The payload of a six-axis motion platform bolts to this plate, which rests on three steel joint blocks, 120° apart. In each block's frame, with x outward from the plate's centre, the block has M8 threads 12 mm deep at (281, 34), (314, 34), (329, −34) and (296, −34), for M8 × 16 screws from above, and 6 mm dowels at (314, 18) and (296, −18). Blocks begin 269 mm out, and the centres of their joints, which turn freely, lie 305 mm out. The payload, 250 kg, sits flat on the top and is fixed by M8 screws on a 100 mm grid; heaving at 1 g it presses with 4.9 kN. The plate moves with it, so its mass counts against the motors. Indoor use, 100 a year.

Low moving mass decides the material. In 15 mm 6061-T6 the plate weighs 9.4 kg; steel of that thickness would weigh 27.3 kg.

The outline is a triangle with sides 220 mm from the centre and its corners cut off at 340 mm, just enough to cover the blocks' screws. It is milled, with the dowel holes in the same setting.

With all 4.9 kN at the centre, one corner carries 1,635 N on a 305 mm lever, out to the joints' centres, or 499 N m. The section through the centre is 508 mm wide less five holes, which gives about 28 MPa.

The twelve block screws are sunk 8.5 mm, so the payload lies flat. That leaves 6.5 mm under the heads and 9.5 mm of screw in the blocks. Nineteen M8 threads fit on the grid inside the blocks and edges, each through the full 15 mm. Dowel holes are 6.02 mm, to slip over the pins.

CAD program (CadQuery, mm):

```python
"""Top plate."""

from math import cos, radians, sin, tan
import cadquery as cq

UPPER_RADIUS = 305
CLEAR = {4: 4.5, 5: 5.5, 6: 6.6, 8: 9, 10: 11, 12: 13.5}
M8_BORE_D = 14
M8_BORE_DEPTH = 8.5
DOWEL_FIT = 0.02                    # a dowel's hole is reamed so much under where it is pressed in, and over where it slips
PLATE_SIDE = 220
PLATE_END = 340
PLATE_T = 15
GRID, GRID_MARGIN = 100, 10         # M8 payload holes
WEDGE_START = UPPER_RADIUS - 36
WEDGE_SCREWS = [(UPPER_RADIUS + x, y) for x, y in ((-24, 34), (9, 34), (24, -34), (-9, -34))]     # between the bores in the blocks for the joints' screws
WEDGE_DOWELS = [(UPPER_RADIUS + 9, 18), (UPPER_RADIUS - 9, -18)]
WEDGE_DOWEL_D = 6


def polar(radius, angle):
    return radius * cos(radians(angle)), radius * sin(radians(angle))


def turned(points, angle):
    c, s = polar(1, angle)
    return [(x * c - y * s, x * s + y * c) for x, y in points]


def half_width(side, x):
    """Half the width of a triangle whose sides lie `side` from its centre, at x toward a corner."""
    return (2 * side - x) * tan(radians(30))


def cut_triangle(side, end):
    half = half_width(side, end)
    return [p for a in (0, 120, 240) for p in turned([(end, -half), (end, half)], a)]


GRID_HOLES = [(x, y) for x in range(-4 * GRID, 5 * GRID, GRID) for y in range(-6 * GRID, 7 * GRID, GRID)
              if all(-PLATE_SIDE + GRID_MARGIN < u < WEDGE_START - GRID_MARGIN for a in (0, 120, 240) for u, _ in turned([(x, y)], a))]


def thrice(points):
    return [p for a in (0, 120, 240) for p in turned(points, a)]


result = (
    cq.Workplane("XY")
    .polyline(cut_triangle(PLATE_SIDE, PLATE_END)).close()
    .extrude(PLATE_T)
    .faces(">Z").workplane(origin=(0, 0, PLATE_T))
    .pushPoints(GRID_HOLES).hole(8)
    .pushPoints(thrice(WEDGE_SCREWS)).cboreHole(CLEAR[8], M8_BORE_D, M8_BORE_DEPTH)
    .pushPoints(thrice(WEDGE_DOWELS)).hole(WEDGE_DOWEL_D + DOWEL_FIT)
)
```
